The side plates of a short infeed conveyor are 710 mm long, 4 mm thick and 261 mm high, and their free lower edge must not give when someone leans on it: take 200 N sideways, midway between the legs. This piece stiffens that edge from the inside. Measured from one end, two 40 mm square legs stand against the plate's inner face, centred at 106.5 and 603.5 mm, and pass through the same level. The conveyor stands in a damp, wiped-down hall where hands reach under it. Build 72 a year.

A strip lying flat at the lower edge puts its full width against a sideways push. I use 3 mm stainless 304, laser-cut, 710 mm long and 55 mm wide, with one long edge welded to the side plate.

Between the legs the span is 497 mm. Taken alone, the strip sees 200 N × 0.497 m / 4 = 24.9 Nm on a section modulus of 3 × 55² / 6 = 1,510 mm³: about 16 MPa.

Two notches, 42 mm wide and 41 mm deep, let the legs through with 1 mm at each side. They leave 14 mm of strip running past each leg, so the piece stays in one length and needs no fitting in three parts. The notches sit where the legs already hold the side, not at mid-span. Both faces have their edges broken by 0.3 mm for the hands that reach under.

The part in CadQuery (millimetres):

```python
"""Infeed flange."""

import cadquery as cq

EDGE_BREAK = 0.3  # on the cut edges that a hand meets, where a piece is too large to be tumbled
INFEED_FLANGE_W, INFEED_FLANGE_T = 55, 3
LEG_TUBE_W, LEG_TUBE_H = 40, 40
INFEED_LEG_SHARES = (0.15, 0.85)
INFEED_LENGTH = 710


def break_edges(faces):
    """Breaks the edges of these faces of the piece being built."""
    return faces.edges().chamfer(EDGE_BREAK)


def make_infeed_flange():
    """It is notched for the legs; its edge on y = 0 is welded to the side plate, and x = 0 lies at its middle, 355 from each end."""
    notches = (
        cq.Workplane("XY")
        .pushPoints([((share - 0.5) * INFEED_LENGTH, 0) for share in INFEED_LEG_SHARES])
        .rect(LEG_TUBE_W + 2, 2 * LEG_TUBE_H + 2)
        .extrude(INFEED_FLANGE_T)
    )
    flange = (
        cq.Workplane("XY")
        .box(INFEED_LENGTH, INFEED_FLANGE_W, INFEED_FLANGE_T, centered=(True, False, False))
        .cut(notches)
    )
    return break_edges(flange.faces("|Z"))


result = make_infeed_flange()
```
